Small air pumps of 50 g stand upright on a 1.6 mm circuit board in a robot, and their steel cans must not touch its solder pads. Seen from the pump's axis, the can is 24.4 mm across, with a 6.4 mm boss that stands 1.5 mm out of its base, and two flat tabs 9 mm either side, 2 mm wide and 4.2 mm long, which are soldered in 2.3 mm holes. This part goes between can and board, helps the soldered tabs to hold the pump upright, and must leave the joints room for solder; sixty a year, in dry air with some vibration.

What's needed is a flat spacer that insulates and takes glue, so it is cut by laser from ABS sheet.

At 1.5 mm it is as thick as the boss is high, and the tabs still come 4.2 - 1.5 - 1.6 = 1.1 mm through the board for soldering. The disc has the can's full 24.4 mm diameter, which gives the glue the most area to hold a tall pump. A 6.6 mm hole drops over the boss and centres it.

Two notches, 4.4 mm wide, run in from the rim and end in a half circle centred on each tab. They leave about 1 mm of open pad round the 2.3 mm hole, so solder can rise without lifting the disc. Between notch and centre hole 3.5 mm of plastic remains, which keeps the disc in one piece.

The model, in build123d:

```python
"""Motor insulator. Glued between a pump's steel can and the board. The motor's boss centres it."""

from build123d import *

MOTOR_D = 24.4
MOTOR_BOSS_D, MOTOR_PIN_X = 6.4, 9
INSULATOR_T, INSULATOR_NOTCH = 1.5, 4.4  # steel cases stand so far off the board, and its solder pads lie open in notches

with BuildPart() as disc:
    with BuildSketch():
        Circle(MOTOR_D / 2)
        Circle(MOTOR_BOSS_D / 2 + 0.1, mode=Mode.SUBTRACT)
        with PolarLocations(MOTOR_D / 2, 2):
            SlotCenterToCenter(MOTOR_D - 2 * MOTOR_PIN_X, INSULATOR_NOTCH, mode=Mode.SUBTRACT)
    extrude(amount=INSULATOR_T)

result = disc.part
```
